- Horizontal member of a welded machine frame, joining two legs along the machine's length. Four per machine, front and rear, upper and lower; 800 a year.
- Datum: middle of its length, at mid-height.
- The legs are 100 mm square tubes with facing sides 1,396 mm apart.
- Two 80 mm square cross tubes butt against its inner side at x = ±400.
- Covers, a sill, fan plates and a door magnet fasten to its outer side with M5 threads at mid-height. Over the four positions these fall at x = 0, ±180, ±320 and ±550.
- An upper rail lies under the machine bed. Take half the machine, 6 kN, spread along it.
- Indoors. The frame is stress-relieved after welding.

An 80 x 80 x 6 mm tube matches the cross tubes that butt against it. With 6 kN spread over 1,396 mm and the ends taken as free to turn, the moment is 6,000 x 1,396 / 8 = 1.05 kN m. The section modulus is about 37,300 mm³, so stress is near 28 MPa, far below the 235 MPa yield of S235.

It is sawn square to 1,396 mm. All seven M5 holes go into one wall, whose 6 mm gives seven turns of thread. They lie at mid-height, where bending stress is nil. Every rail gets the full pattern, so one piece serves all four places; the rear ones are simply turned round. The hole at x = 0 is drilled 4.2 mm before welding, as a vent: the legs close both ends of the tube, and trapped air would blow through the last weld and, at some 600 °C in the stress-relief furnace, reach about three times its pressure. Drilling the other six through a template pinned in that hole, and tapping all seven, wait until the frame is stress-relieved, which keeps spatter and heat off the threads.

The part in FreeCAD (millimetres):

```python
"""Long rail."""

import FreeCAD as App
import Part
from FreeCAD import Vector

PITCH = {5: 0.8}  # ISO 261, coarse


def pm(half, mid=0):
    """The two values that lie half to each side of mid."""
    return (mid - half, mid + half)


def row(count, pitch, mid=0):
    return [mid + (k - (count - 1) / 2) * pitch for k in range(count)]


HALF = 800
SHEET = 2
SIDE = HALF - SHEET  # face of the frame
LEG = 100
TUBE = 80
FRAME_WALL = 6

# Screws M5 x 10, by their x along the middle of the front face
SCREW_D, SCREW_LENGTH = 5, 10
PILLAR_FLANGE_SCREWS = pm(550)
SILL_SCREWS = row(3, 320)
FAN_PLATE_SCREWS = (*pm(320), *pm(180))


def rounded_bar(length, width, height, radius):
    """Bar along x, centred on the origin, with its long edges rounded."""
    bar = Part.makeBox(length, width, height, Vector(-length / 2, -width / 2, -height / 2))
    long_edges = [e for e in bar.Edges if e.BoundBox.XLength > length / 2]
    return bar.makeFillet(radius, long_edges)


def box_section(length, width, height, wall):
    outer = rounded_bar(length, width, height, 2 * wall)
    # the bore runs out past both ends
    inner = rounded_bar(length + 20, width - 2 * wall, height - 2 * wall, wall)
    return outer.cut(inner)


def tap(x):
    """Tapped hole for a screw, four pitches past its tip."""
    depth = SCREW_LENGTH + 4 * PITCH[SCREW_D]
    # the screw's head sits on the sheet in front of the rail
    return Part.makeCylinder(SCREW_D / 2, depth, Vector(x, -TUBE / 2 - SHEET, 0), Vector(0, 1, 0))


rail = box_section(2 * (SIDE - LEG), TUBE, TUBE, FRAME_WALL)
# the sill and the fan plate share two of the places
for x in sorted({*PILLAR_FLANGE_SCREWS, *SILL_SCREWS, *FAN_PLATE_SCREWS}):
    rail = rail.cut(tap(x))

result = rail
Part.show(result)
```
